People empty the filter canister of a spa robot by pulling it down out of the lid. A catch on the lid holds its rear edge. It must snap in when the canister is pushed up, and let go by one finger without tools.

Measured from the lid's boss face, z = 0, and the screw's axis, y = 0, with y to the rear:
- one 2.9 screw from below;
- the canister's rim ends at y = -7; its underside there is at z = -16.6 and slopes 7°, rising to the rear;
- 6 N hang on the catch when the canister is full of water;
- with the lid shut, the catch hangs in a pocket of the body: x ±9, y -9 to -1, floor at z = -26.2.

Yearly need 20,000; warm chlorinated water.

A springy leg with a hook is enough, and acetal keeps its spring in warm water. The whole side view is constant over a width of 16, so the mould opens sideways and only the screw's hole needs a slide.

The leg is 1.2 thick and hangs from a foot of 2 under the boss. Its hook reaches 1.5 under the rim, 14.8 below the foot. To snap in it bends by that much: the strain is 1.5 × 1.2 × 1.5/14.8² = 1.2 per cent, and the force 3EIδ/L³ about 9 N, easy for a finger. The hook's top lies at the rim's slope, so the rim bears flat on it. The slope turns 6 × tan 7° = 0.7 N of the weight rearward, the way the hook opens, and the weight hangs some 1.6 ahead of the leg's middle. Together they bend the hook back by about 0.3 of its 1.5, so it holds.

Below the hook a long ramp leads the rim in. It runs on rearward into a small tail, which the finger pushes back to free the canister. The tail ends 0.9 above the pocket's floor.

The model, in build123d:

```python
"""Canister catch. The brief's datum, the boss face on the screw's axis, lies here at (0, 23, 73); y is to the rear and z up, as in the brief."""

import math
from functools import cache
from build123d import *

CUT, KEEP = Mode.SUBTRACT, Mode.INTERSECT
HERE = Location()
SIDES = (1, -1)
SIDE = Plane.YZ.location  # sketches seen from the side: local z is x
REAR = Location((0, 0, 0), (-90, 0, 180))  # sketches seen from behind: local x is -x, local y is up, local z is y
DRAFT = 0.8
CLEAR_D = 3.3
CATCH_SCREW = (0, 23)
CATCH_BOSS_W = 73
CATCH = [(16.3, CATCH_BOSS_W), (27, CATCH_BOSS_W), (27, CATCH_BOSS_W - 2), (17.5, CATCH_BOSS_W - 2, 1), (17.5, 53.4), (20.4, 48.4), (19.2, 47.7), (14.5, 55.3), (14.5, 56.15), (16.3, 56.35)]


def outline(corners, inset=0.0):
    """A face bounded by lines and arcs through the corners, moved inward by inset."""
    corners = [(*c, 0, 0)[:4] for c in corners]
    points = [complex(*c[:2]) for c in corners]
    pairs = list(zip(points, points[1:] + points[:1]))
    way = math.copysign(1, sum((a.conjugate() * b).imag for a, b in pairs))

    def depth(k, p):
        """How far p lies inside side k, and the way inward."""
        (a, b), bulge = pairs[k], corners[k][3]
        inward = (b - a) / abs(b - a) * 1j * way
        if not bulge:
            return ((p - a) * inward.conjugate()).real, inward
        radius = (abs(b - a) ** 2 / 4 + bulge**2) / (2 * bulge)
        spoke, sign = (a + b) / 2 + inward * (radius - bulge) - p, math.copysign(1, radius)
        return radius - sign * abs(spoke), sign * spoke / abs(spoke)

    bends = []
    for k, p in enumerate(points):
        turn = way * math.copysign(1, (depth(k - 1, p)[1].conjugate() * depth(k, p)[1]).imag)
        radius = turn * max(corners[k][2] - turn * inset, 0.25) if corners[k][2] else 0
        for _ in range(20):
            (d1, n1), (d2, n2) = depth(k - 1, p), depth(k, p)
            p += 1j * ((inset + radius - d2) * n1 - (inset + radius - d1) * n2) / (n1.conjugate() * n2).imag
        bends.append([p - radius * n / abs(n) for n in (n1, n1 + n2, n2)])
    edges, xy = [], lambda *ps: [(p.real, p.imag) for p in ps]
    for k, bend in enumerate(bends):
        a, b = bend[2], bends[(k + 1) % len(bends)][0]
        deep, inward = depth(k, (a + b) / 2)
        if corners[k][2]:
            edges.append(Edge.make_three_point_arc(*xy(*bend)))
        edges.append(Edge.make_three_point_arc(*xy(a, (a + b) / 2 + (inset - deep) * inward, b)) if corners[k][3] else Edge.make_line(*xy(a, b)))
    return Face(Wire(edges))


def prism(corners, z0, z1, draft=DRAFT, inset=0.0, at=HERE):
    """The outline at z0, drawn to z1 with draft; a negative draft widens it."""
    base = Pos(0, 0, z0) * outline(corners, inset)
    if not draft:
        return at * Solid.extrude(base, (0, 0, z1 - z0))
    top = Pos(0, 0, z1) * outline(corners, inset + abs(z1 - z0) * math.tan(math.radians(draft)))
    return at * Solid.make_loft([base.outer_wire(), top.outer_wire()], ruled=True)


def turned(corners, inset=0.0, at=HERE):
    """An (r, z) outline, revolved about z."""
    return at * Solid.revolve(Plane.XZ * outline(corners, inset), 360, Axis.Z)


def peg(d, z0, z1, where=(0, 0), draft=DRAFT, at=HERE):
    """A round boss or core pin, d across at z0, that tapers toward z1."""
    tip = d / 2 - abs(z1 - z0) * math.tan(math.radians(draft))
    return turned([(0, z0), (d / 2, z0), (tip, z1), (0, z1)], at=at * Pos(*where))


def small_clip(side_view, screw, front_view=None):
    with BuildPart() as clip:
        add([prism(side_view, 0, side * 8, 0.55, -0.04, SIDE) for side in SIDES])
        if front_view:
            add(prism(front_view, -170, 0, 0, at=REAR), mode=KEEP)
        add(peg(CLEAR_D, 40, 80, screw, 0), mode=CUT)
    return clip.part


@cache
def make_canister_catch():
    return small_clip(CATCH, CATCH_SCREW)


result = make_canister_catch()
```
